A motor's power socket plugs into a window in the housing, and the joint has to keep water out to IP67.
- Window: 10.8 by 14.2, corner radius 1.2, with a 0.25 chamfer at its mouth.
- Socket: its plug fills the window with 0.1 of play all round. Round the plug runs a groove 1.7 wide, whose floor lies 0.8 inside the window's wall.
- The seal travels in on the socket, which is pushed straight in. It must not push the socket back out.
- The housing reaches about 100 C, and hot resin is poured behind the joint.
- 20,000 a year.

A flat gasket under the socket's rim would press it outward, so this one seals sideways, between groove floor and window wall. FKM stands the heat and takes little set. The outline is a rounded rectangle, not a ring that could be cut from cord, so it is moulded.

Its section is 1.0 across the gap and 1.1 along it. The gap is 0.8, which squeezes the rubber by a fifth. The section fills about 78 percent of the groove, so the rubber has somewhere to go.

The inside is drawn 0.1 smaller all round than the groove floor. The gasket is thus slightly stretched and stays in its groove while the socket is handled. Stretched on, it stands about 0.2 outside the window's wall. The window's 0.25 chamfer catches that, and the gasket's own outer edges are chamfered by 0.2 so they aren't shaved off on the way in.

The model, in CadQuery:

```python
"""Power gasket."""

import cadquery as cq

POWER_WINDOW = (10.8, 14.2)
WINDOW_R = 1.2
GASKET_W, GASKET_T, GASKET_EDGE = 1, 1.1, 0.2
GASKET_GROOVE_DEPTH = 0.8


def window_outline(window, out=0.0):
    """A socket's window, grown all round by out."""
    return (
        cq.Sketch()
        .rect(window[0] + 2 * out, window[1] + 2 * out)
        .vertices()
        .fillet(WINDOW_R + out)
        .reset()
    )


window = POWER_WINDOW

out = (GASKET_W - GASKET_GROOVE_DEPTH) / 2
opening = (
    cq.Workplane("XY")
    .placeSketch(window_outline(window, out - GASKET_W))
    .extrude(GASKET_T)
)
gasket = (
    cq.Workplane("XY")
    .placeSketch(window_outline(window, out))
    .extrude(GASKET_T)
    .faces("|Z")
    .edges()
    .chamfer(GASKET_EDGE)
    .cut(opening)
)

result = gasket
```
